This cover closes the left electronics bay in the belly of a small hand-launched aircraft and is removed for service. The opening is 84 mm fore and aft by 78 mm across, with 1.6 mm corner radii. From its centre, four M3 inserts lie at ±35 mm fore and aft and ±32 mm across; their bosses end 0.98 mm under the belly's outer surface. A 1 mm foam seal lies round the edge on a floor 1.6 mm under that surface, from 0.9 to 3.1 mm inside the opening. Two rain hoods, 15.6 mm wide inside, are bonded to its outer face, 10 mm ahead and 20 mm inboard of the centre, and 24 mm aft and 14 mm outboard. Radios inside give off 5 W. The cover must continue the belly's curve, stand about 4 N of suction, and bear rain and sun. We need 60 a year.

The cover has to follow a doubly curved belly, so I form it from ASA sheet in a hollow tool of that shape, then cut it square and drill it. ASA stands sun and rain, and 60 a year doesn't pay for an injection tool.

A 0.9 mm wall brings the inner face to within 0.08 mm of the bosses, so the screws clamp on them and don't bend the sheet. It also leaves 0.7 mm for the 1 mm foam, which is squeezed by nearly a third. The edge stands 0.7 mm inside the opening all round; that still covers the seal, and the square corners clear the opening's radii by 0.3 mm.

Four 3.4 mm holes take the screws. Two 12 mm holes let cooling air in and out under the hoods, one forward and inboard, the other aft and outboard, so that the air crosses the bay.

The part in CadQuery (millimetres):

```python
"""Left hatch, where it lies in the aircraft.

X runs aft from the centre of the wing's leading edge, Y to the right, Z up from the root chord.
The centre of the opening is at x = 86, y = -140, and the hatch's outer face looks down.
"""

import math
import cadquery as cq

PLANFORM = [
    (0, 0, 361, 58, 4.5, 0),
    (95, 9, 352, 53, 4.5, 0),
    (188, 23, 333, 42, 4.3, 0),
    (270, 43, 305, 30, 3.7, 0),
    (350, 67, 268, 21.5, 3, 0.2),
    (440, 97, 251, 16.6, 2.5, 0.6),
    (540, 132, 262, 14.4, 2.2, 1.1),
    (1000, 292, 395, 9.6, 1.5, 3.6),
]
SEAM_Y, SEAM_GAP = 188, 0.3
WALL = 0.9
EDGE = 0.6  # half the thickness of the trailing edge
RIM = 0.08  # half the bond line between upper and lower skin
SIDE_OPENING = (44, 128, 101, 179)  # the electrics lie beside the battery, for the balance
HATCH_GAP = 0.7
BOSS_INSET = 7
AIR_HOLES = [(76, -120), (110, -154)]
AIR_D = 12


def solve(f, lo, hi):
    """Where f, which rises from lo to hi, passes zero."""
    for _ in range(26):
        lo, hi = (lo, (lo + hi) / 2) if f((lo + hi) / 2) > 0 else ((lo + hi) / 2, hi)
    return (lo + hi) / 2


def steps(a, b, count):
    return [a + (b - a) * (k / count) for k in range(count + 1)]


def fair_slopes(column):
    """Slopes of a batten through one column of the planform: level at the centre line, straight along the taper."""
    widths = [b[0] - a[0] for a, b in zip(PLANFORM, PLANFORM[1:])]
    rates = [(b[column] - a[column]) / w for a, b, w in zip(PLANFORM, PLANFORM[1:], widths)]
    slopes = [0, *rates[1:], rates[-1]]
    for k in list(range(1, len(PLANFORM) - 2)) * 20:
        left, right = widths[k - 1], widths[k]
        slopes[k] = (right * (3 * rates[k - 1] - slopes[k - 1]) + left * (3 * rates[k] - slopes[k + 1])) / (2 * (left + right))
    return slopes


SLOPES = {column: fair_slopes(column) for column in range(1, 6)}


def station(y):
    """Leading edge, trailing edge, thickness, camber and drop at y."""
    k = min(sum(row[0] <= abs(y) for row in PLANFORM), len(PLANFORM) - 1)
    a, b = PLANFORM[k - 1], PLANFORM[k]
    width = b[0] - a[0]
    t = (abs(y) - a[0]) / width
    return [(1 - t) ** 2 * ((1 + 2 * t) * a[c] + t * width * SLOPES[c][k - 1])
            + t * t * ((3 - 2 * t) * b[c] + (t - 1) * width * SLOPES[c][k]) for c in range(1, 6)]


def contour(s, y, face):
    """x and z on the upper (1) or lower (-1) face, at s squared of the chord: NACA four-digit thickness on a reflexed mean line."""
    nose, tail, thick, camber, drop = station(y)
    c = s * s
    half = 5 * thick * (0.2969 * s - 0.126 * c - 0.3516 * c**2 + 0.2843 * c**3 - 0.1036 * c**4) + EDGE * c
    return nose + (tail - nose) * c, face * half + (1 - c) * (camber * c * (0.85 - c) / 0.1155 - drop)


def skin_point(s, y, face, depth=0):
    """The same, depth under the surface."""
    x, z = contour(s, y, face)
    if not depth:
        return x, z
    (x0, z0), (x1, z1) = contour(s - 1e-4, y, face), contour(s + 1e-4, y, face)
    (xa, za), (xb, zb) = contour(s, y - 0.5, face), contour(s, y + 0.5, face)
    run = face * math.hypot(x1 - x0, z1 - z0)
    out_x, out_z = (z0 - z1) / run, (x1 - x0) / run
    depth *= math.hypot(1, out_x * (xb - xa) + out_z * (zb - za))
    return x - out_x * depth, z - out_z * depth


def skin_z(x, y, face):
    return skin_point(solve(lambda s: skin_point(s, y, face)[0] - x, 0, 1), y, face)[1]


def on_skin(x, y, face):
    """The tangent plane of the outer surface, z outward."""
    point = lambda dx, dy: cq.Vector(x + dx, y + dy, skin_z(x + dx, y + dy, face))
    normal = (point(1, 0) - point(-1, 0)).cross(point(0, 1) - point(0, -1)).normalized() * face
    return cq.Plane(point(0, 0), normal=normal)


def rim_s(y, face, depth=0):
    """Where a skin's face leaves the bond line at the nose."""
    return solve(lambda s: face * (skin_point(s, y, face, depth)[1] + station(y)[4]) - RIM, 0, 0.2)


def skin_curve(y, face, depth, s0, s1):
    points = [cq.Vector(x, y, z) for x, z in (skin_point(s, y, face, depth) for s in steps(s0, s1, 24))]
    return cq.Edge.makeSpline(points, parameters=steps(0, 1, 24))


def skin_section(y, face):
    """One skin cut along the airflow. Its inner face is scarfed where the two skins meet at the tail."""
    outer = skin_curve(y, face, 0, rim_s(y, face), 1)
    scarf = solve(lambda s: RIM - face * skin_point(s, y, face, WALL)[1], 0.8, 1)
    inner = skin_curve(y, face, WALL, rim_s(y, face, WALL), scarf)
    tail = cq.Vector(station(y)[1], y, face * RIM)
    return cq.Wire.assembleEdges([
        outer,
        cq.Edge.makeLine(outer.endPoint(), tail),
        cq.Edge.makeLine(tail, inner.endPoint()),
        inner,
        cq.Edge.makeLine(inner.startPoint(), outer.startPoint()),
    ])


CENTRE_YS = steps(SEAM_GAP - SEAM_Y, SEAM_Y - SEAM_GAP, 14)


def centre_skin(face):
    return cq.Solid.makeLoft([skin_section(y, face) for y in CENTRE_YS])


def flipped(opening):
    return opening[0], opening[1], -opening[3], -opening[2]


x0, x1, y0, y1 = flipped(SIDE_OPENING)

SIDE_SCREWS = [(x, y) for y in (y0 + BOSS_INSET, y1 - BOSS_INSET) for x in (x0 + BOSS_INSET, x1 - BOSS_INSET)]
HATCH_HOLES = [
    *[(at, 3.4) for at in SIDE_SCREWS],
    *[(at, AIR_D) for at in AIR_HOLES],  # they cool the motor controller and the radios
]

block = cq.Workplane("XY", origin=(x0 + HATCH_GAP, y0 + HATCH_GAP, -50)).box(
    x1 - x0 - 2 * HATCH_GAP, y1 - y0 - 2 * HATCH_GAP, 50, centered=False
)
result = cq.Workplane(obj=centre_skin(-1)).intersect(block)

# holes square to the surface
for at, diameter in HATCH_HOLES:
    result = result.cut(cq.Workplane(on_skin(*at, -1)).circle(diameter / 2).extrude(2.5, both=True))
```
